- Job: gives a removable axle unit of a hand-pulled garden cart something to bolt to under the bed.
- Above it: a cross member, 25 mm square steel tube, to which it is fixed for good. Datum: the member's centreline.
- Below it: the axle unit's 4 mm plate, with 9 mm holes for M8 bolts 28 mm ahead of and 28 mm behind the datum. The nuts sit on top, 15 mm across corners, and need a spanner.
- Load: a kerb knock twists the joint about the member with 185 N m, or 3.3 kN on one bolt.
- Room: at some places a 20 mm pin stands up 3 mm into this layer, under the member, its axis 55 mm along the member from the bolts.
- Outdoors, wet.
- 120,000 a year.

The knock decides this piece. The bolt pulls 28 mm from the centreline and the member's edge is at 12.5 mm, so the plate bends over 15.5 mm: 3,300 x 15.5 = 51 N m.

A plate 70 mm long and 4 mm thick has a section modulus of 187 mm³, which gives 274 MPa. S235 would yield, so it is S355. Half of 70 mm also stays 10 mm clear of the pin's side.

The width is 80 mm, a stock flat, which leaves 12 mm from each hole's centre to the edge. The two 9 mm holes match the plate below. The nuts' corners stand 8 mm clear of the member.

With a stock width, the press only pierces two holes and crops the bar to length. The pieces are tumbled to take off the burrs, welded under the member and powder coated with the bed.

CAD program (OpenSCAD, mm):

```openscad
// Bolt plate.

$fn = 96;

PLATE_L = 70;
PLATE_W = 80;
PLATE_T = 4;
BOLT_X = 28;
M8_HOLE = 9;

eps = 0.01;

difference() {
    translate([-PLATE_L / 2, -PLATE_W / 2, 0])
        cube([PLATE_L, PLATE_W, PLATE_T]);

    for (y = [-BOLT_X, BOLT_X])
        translate([0, y, -eps])
            cylinder(d = M8_HOLE, h = PLATE_T + 2 * eps);
}
```
